Three batteries in a robot are changed through a rear doorway, and their plugs need fixed sockets just inside it. The sockets are XT60 panel types: body 8 x 16, flange 16 x 34, two M3 threads 25 apart. They must face the person at the door. The bracket fastens to the inner face of a side wall. From that wall's rear edge forward, and from mid-height, two M3 studs stand at 25 mm, ±36 up and down. Latch nuts of 6.3 diameter stand 1.5 proud of the wall at 10 mm, 13 above and 9 below mid-height. The battery tray begins 33.8 mm from the wall, and floor and roof are 117 apart, and the wall's inward lips along both, with their bends, leave 110 of its face flat. Pushing a plug in takes up to 60 N. One bracket a year, used indoors.

An angle does this job: one leg on the wall, the other across the doorway. I cut it from 1.52 mm 5052 sheet by laser and bend it once.

The sockets stand upright in a column, because the height is there and the width isn't. At a pitch of 36 their 34 mm flanges keep 2 mm between them, which makes the bracket 106 high. The socket leg reaches 24 mm in from the wall and so stays clear of the tray. Its windows are 8.5 x 16.5, a quarter of a millimetre loose all round.

A plug's 60 N acts 13 mm from the bend. If only the 36 mm of height behind that plug carried it, the stress would be 60 x 13 x 6 / (36 x 1.52²) = 56 MPa, against a yield of about 190. Two 7.5 mm holes in the wall leg let it lie flat over the latch nuts.

CAD program (FreeCAD, mm):

```python
"""Plug bracket. Holds the three battery sockets in the open doorway

x forward, y to the robot's left, z up; the origin lies on the floor under the robot's wheel axle.
The wall's rear edge is at x = -139, its inner face at y = -134.1 and its mid-height at z = 125.
The socket leg's rear face, at x = -141, stands 2 mm behind that edge.
"""

import FreeCAD as App
import Part
from FreeCAD import Vector

AFT = Vector(-1, 0, 0)
RIGHT = Vector(0, -1, 0)
LIGHT = 1.52
SHEET = 1.9
CLEAR = {2: 2.4, 2.5: 2.9, 3: 3.4, 4: 4.5, 5: 5.5, 6: 6.6}
CLINCH = {3: (4.2, 6.3, 1.5), 4: (5.4, 7.9, 2), 5: (6.4, 8.7, 2)}  # hole, body, height
BODY_Y = 136
DOOR_X = -141
LATCH_Z = 127
PLUG_Y, PLUG_Z, PLUG_PITCH, XT60, XT60_FLANGE, XT60_HOLES = -118, 125, 36, (8, 16), (16, 34, 4), 25  # the batteries' plugs, at the robot's right inside the door


def strip(points, t, height):
    """A bent sheet that lies to the left of the three points, rolled to an inside radius of t."""
    start, bend, end = points
    inner = bend + Vector(t, t, 0)
    corners = [start, bend, end, end + Vector(0, t, 0), inner, start + Vector(t, 0, 0)]
    sheet = Part.Face(Part.makePolygon(corners + [start])).extrude(Vector(0, 0, height))
    for corner, r in ((bend, 2 * t), (inner, t)):
        middle = corner + Vector(0, 0, height / 2)
        edges = [e for e in sheet.Edges if e.CenterOfMass.distanceToPoint(middle) < 1e-3]
        sheet = sheet.makeFillet(r, edges)
    return sheet


def holes(pattern, way, d, depth=8):
    """Holes down from the places of a pattern, with way pointing out of the work."""
    return [Part.makeCylinder(d / 2, depth, at, -way) for at in pattern]


WALL_Y = BODY_Y - SHEET
LATCH_SCREWS = [Vector(-129, -BODY_Y - 1.5, LATCH_Z + dz) for dz in (-11, 11)]
BATTERY_PLUGS = [Vector(DOOR_X, PLUG_Y, PLUG_Z + k * PLUG_PITCH) for k in (1, 0, -1)]
PLUG_SCREWS = [at + Vector(0, 0, s * XT60_HOLES / 2) for at in BATTERY_PLUGS for s in (1, -1)]
BRACKET_STUDS = [Vector(-114, -BODY_Y, PLUG_Z + s * PLUG_PITCH) for s in (-1, 1)]

half = PLUG_PITCH + XT60_FLANGE[1] / 2
bottom = PLUG_Z - half
bracket = strip([
    Vector(DOOR_X, PLUG_Y + XT60_FLANGE[0] / 2, bottom),
    Vector(DOOR_X, -WALL_Y, bottom),
    Vector(BRACKET_STUDS[0].x + 7, -WALL_Y, bottom),
], LIGHT, 2 * half)

width, length = XT60[0] + 0.5, XT60[1] + 0.5
cuts = [Part.makeBox(LIGHT, width, length, at - Vector(0, width / 2, length / 2)) for at in BATTERY_PLUGS]
cuts += holes(PLUG_SCREWS, AFT, CLEAR[3])
cuts += holes(BRACKET_STUDS, RIGHT, CLEAR[3])
cuts += holes(LATCH_SCREWS, RIGHT, CLINCH[3][1] + 1.2)  # room for the latch's nuts

result = bracket.cut(cuts)
Part.show(result)
```
